- Insulates one end of a motor tooth and guides its coil: 78 turns of 0.45 mm wire, fed from a 320 V link.
- Datum: end face of the iron at z = 0; motor axis at x = 0; tooth along +X.
- Iron below: tooth 4.8 mm wide from x = 12.8 to 20.3, a shoe inward to radius 12, and the yoke outward. A Ø1.5 hole at x = 21 can locate the part.
- Slot insulation stands 2 mm above the iron on both sides of the tooth.
- The coil needs 1.6 mm of build at the shoe and 4.2 mm at the yoke.
- A circuit board must rest 8.4 mm above the iron.
- Limits: the next tooth at ±20°, the rotor inside radius 11.7, a Ø47 bore outside.
- Class F heat, then dipping in resin.
- 27,000 a year.

Two walls with a saddle between them make half a bobbin. PPS with 40% glass stays stiff at class F heat and under the wire's pull, and 27,000 a year justify a mould.

The saddle is as wide as the tooth and 2.9 mm high, so the wire turns above the 2 mm of slot insulation. Its top edges have a 0.9 mm radius to spare the enamel.

With their build the coil heads reach 4.5 mm at the shoe and 7.1 mm at the yoke. The inner wall is 4.8 mm high and the outer 8.4 mm, so both hold the coil, and the outer one also carries the board. They are 8 and 13.6 mm wide, just inside the 20° lines.

A tapered peg, 1.35 mm across, drops into the iron's hole. The mould parts at the face that lies on the iron, and the walls have 1° of draft.

The part in FreeCAD (millimetres):

```python
"""End insulator."""

import math

import FreeCAD as App
import Part
from FreeCAD import Vector

TOOTH_W = 4.8
SHOE_X = 12.8
YOKE_X = 20.3
PEG_X = 21
PEG_D = 1.35
PEG_L = 1.5
LINER_T = 0.2
LINER_LAP = 2
SADDLE_R, SADDLE_FILLET, DRAFT = 0.9, 0.3, 1
SADDLE_H = LINER_LAP + SADDLE_R
INNER_WALL, OUTER_WALL = (0.8, 8, 4.8), (1.5, 13.6, 8.4)  # thickness, width, height

walls = []
for (t, w, h), x in ((INNER_WALL, SHOE_X - INNER_WALL[0] / 2), (OUTER_WALL, YOKE_X + OUTER_WALL[0] / 2)):
    inset = h * math.tan(math.radians(DRAFT))
    # A wedge narrows along y, so it is turned to stand up along z
    wall = Part.makeWedge(
        x - t / 2, 0, -w / 2, -w / 2 + inset, x - t / 2 + inset,
        x + t / 2, h, w / 2, w / 2 - inset, x + t / 2 - inset,
    )
    wall.rotate(Vector(0, 0, 0), Vector(1, 0, 0), 90)
    walls.append(wall)

# Saddle that the wire turns over
saddle_x = SHOE_X - INNER_WALL[0] / 2
bottom_y = TOOTH_W / 2
top_y = bottom_y - SADDLE_H * math.tan(math.radians(DRAFT))
profile = Part.makePolygon([
    Vector(saddle_x, -bottom_y, 0),
    Vector(saddle_x, bottom_y, 0),
    Vector(saddle_x, top_y, SADDLE_H),
    Vector(saddle_x, -top_y, SADDLE_H),
    Vector(saddle_x, -bottom_y, 0),
])
saddle = Part.Face(profile).extrude(Vector(YOKE_X - SHOE_X + INNER_WALL[0], 0, 0))
top_edges = [e for e in saddle.Edges if e.CenterOfMass.z > SADDLE_H - 0.01 and e.Length > TOOTH_W]
saddle = saddle.makeFillet(SADDLE_R, top_edges)

insulator = saddle.multiFuse(walls).removeSplitter()

# Edges where the saddle meets the walls
saddle_ends = [
    e for e in insulator.Edges
    if e.CenterOfMass.z > LINER_T and abs(e.CenterOfMass.y) < TOOTH_W / 2 and e.Length < TOOTH_W
]
insulator = insulator.makeFillet(SADDLE_FILLET, saddle_ends)

peg_tip_r = PEG_D / 2 - PEG_L * math.tan(math.radians(2 * DRAFT))
peg = Part.makeCone(PEG_D / 2, peg_tip_r, PEG_L, Vector(PEG_X, 0, 0), Vector(0, 0, -1))

result = insulator.fuse(peg).removeSplitter()
Part.show(result)
```
